A server cabinet needs a roof that lets cables in and comes off without tools, but not from outside while the doors are locked. 20,000 a year.

Datum: the middle of the frame's opening, 566 wide and 890 long, and the roof's top surface.
- The front header's inner face has two slots, 30 wide, at ±110 across, from 8.6 to 15 down. The rear header has the same two.
- Bought spring plungers, with a 6 mm pin, 8 of travel and an 8.3 shank, are available for sheet.
- Cable ports: four at ±238 across, 230 behind and 115 ahead of the middle, lengthwise; one crosswise 70 ahead. Their liners measure 174.2 x 57.2. One crosswise 220 behind, its liner 243.2 x 95.2. The liners snap behind 1.2 sheet.
- Earthing: a lead from the front header pushes on to a bought steel tab with a 6.3 blade, welded under the roof on its middle line, 319 ahead.
- Load: cables and a leaning hand.

Removal decides the layout: the front hooks in and the rear is pinned from inside. Two tabs, 26 wide and 12 long, enter the front slots and rest on their lower edges. At the rear, two plungers sit in 8.3 holes in the flange, 12 down, so their 6 mm pins rest on the slots' lower edges too. Their knobs are inside the cabinet. Pull them, raise the rear, unplug the earth lead and draw the tabs out.

The tray measures 562 x 886, 2 clear all round in the opening. Flanges 22 deep on both sides and at the rear stiffen the sheet. The front one is shorter, so that the tabs lie 15 down at the slots.

The liners ask for 1.2 sheet, and DC01 folds well. Ports are cut 0.4 larger than the liners on every side, 175 x 58 and 244 x 96, for play and paint.

With six large openings and a few folds, it is turret punched, folded and powder coated. The earth tab is projection welded on before coating and its blade is masked, since painted tabs resting in painted slots are no sure earth.

CAD program (FreeCAD, mm):

```python
"""Roof."""

import math

import FreeCAD as App
import Part
from FreeCAD import Vector

HALF_W = 300
FRAME_Y = 487  # middle to the frame's front and rear faces
THIN = 1.2
HEADER_D = 42
BEAM_D = 17
BEAM_X = HALF_W - BEAM_D
PANEL_GAP = 2
ROOF_D = 22
ROOF_W, ROOF_L = 2 * (BEAM_X - PANEL_GAP), 2 * (FRAME_Y - HEADER_D - PANEL_GAP)
CATCH_X = 110
CATCH_DROP = 15
TAB_W = 26
TAB_L = 12
PLUNGER_D = 6
PLUNGER_SHANK = 8.3
PORT, BIG_PORT, PORT_R, PORT_WALL = (171, 54), (240, 92), 6, 1.6  # clear sizes
PORT_PLAY = 0.4  # round a liner's skirt and over its barbs
SIDE_PORTS = [(x, y) for x in (238, -238) for y in (230, -115)]
MIDDLE_PORT_Y, BIG_PORT_Y = -70, 220
PLUNGER_Z = PLUNGER_D / 2 - CATCH_DROP

bend, y, short = 2 * THIN, ROOF_L / 2, 3 * THIN - CATCH_DROP


def section(across, corners):
    """Upright face through square corners (distance along across, z, radius), the first of them sharp."""
    points = [across * u + Vector(0, 0, z) for u, z, _ in corners]
    edges, last = [], points[0]
    for i in range(1, len(points)):
        corner, radius = points[i], corners[i][2]
        start = corner + (points[i - 1] - corner).normalize() * radius
        end = corner + (points[(i + 1) % len(points)] - corner).normalize() * radius
        edges.append(Part.LineSegment(last, start).toShape())
        if radius:
            centre = start + end - corner
            middle = centre + (corner - centre) * math.sqrt(0.5)
            edges.append(Part.Arc(start, middle, end).toShape())
        last = end
    edges.append(Part.LineSegment(last, points[0]).toShape())
    return Part.Face(Part.Wire(edges))


def trough(across, width, left, right):
    """Section of an upside-down U of bent sheet, with its back on z = 0 and its legs down to left and right."""
    w = width / 2
    return section(across, [
        (-w, left, 0),
        (-w, 0, bend),
        (w, 0, bend),
        (w, right, 0),
        (w - THIN, right, 0),
        (w - THIN, -THIN, THIN),
        (-w + THIN, -THIN, THIN),
        (-w + THIN, left, 0),
    ])


def port_cutters(width, length, points):
    grow = PORT_WALL + PORT_PLAY
    w, l = width + 2 * grow, length + 2 * grow
    cutters = []
    for px, py in points:
        box = Part.makeBox(w, l, THIN, Vector(px - w / 2, py - l / 2, -THIN))
        upright = [e for e in box.Edges if e.Length < 2 * THIN]
        cutters.append(box.makeFillet(PORT_R + grow, upright))
    return cutters


roof = trough(Vector(1, 0, 0), ROOF_W, -ROOF_D, -ROOF_D)
roof = roof.translated(Vector(0, bend - y, 0)).extrude(Vector(0, 2 * (y - bend), 0))
ends = trough(Vector(0, 1, 0), ROOF_L, short, -ROOF_D)
ends = ends.translated(Vector(bend - ROOF_W / 2, 0, 0)).extrude(Vector(ROOF_W - 2 * bend, 0, 0))

tabs = []
for x in (-CATCH_X, CATCH_X):  # tabs into the front header
    tab = section(Vector(0, 1, 0), [
        (-y, short, 0),
        (-y, THIN - CATCH_DROP, THIN),
        (-y - TAB_L, THIN - CATCH_DROP, 0),
        (-y - TAB_L, -CATCH_DROP, 0),
        (-y + THIN, -CATCH_DROP, bend),
        (-y + THIN, short, 0),
    ])
    tabs.append(tab.translated(Vector(x - TAB_W / 2, 0, 0)).extrude(Vector(TAB_W, 0, 0)))

roof = roof.multiFuse([ends] + tabs).removeSplitter()

ports = (
    port_cutters(PORT[1], PORT[0], SIDE_PORTS)
    + port_cutters(PORT[0], PORT[1], [(0, MIDDLE_PORT_Y)])
    + port_cutters(BIG_PORT[0], BIG_PORT[1], [(0, BIG_PORT_Y)])
)

plungers = [
    Part.makeCylinder(PLUNGER_SHANK / 2, THIN, Vector(x, y, PLUNGER_Z), Vector(0, -1, 0))
    for x in (-CATCH_X, CATCH_X)
]
result = roof.cut(ports + plungers).removeSplitter()
Part.show(result)
```
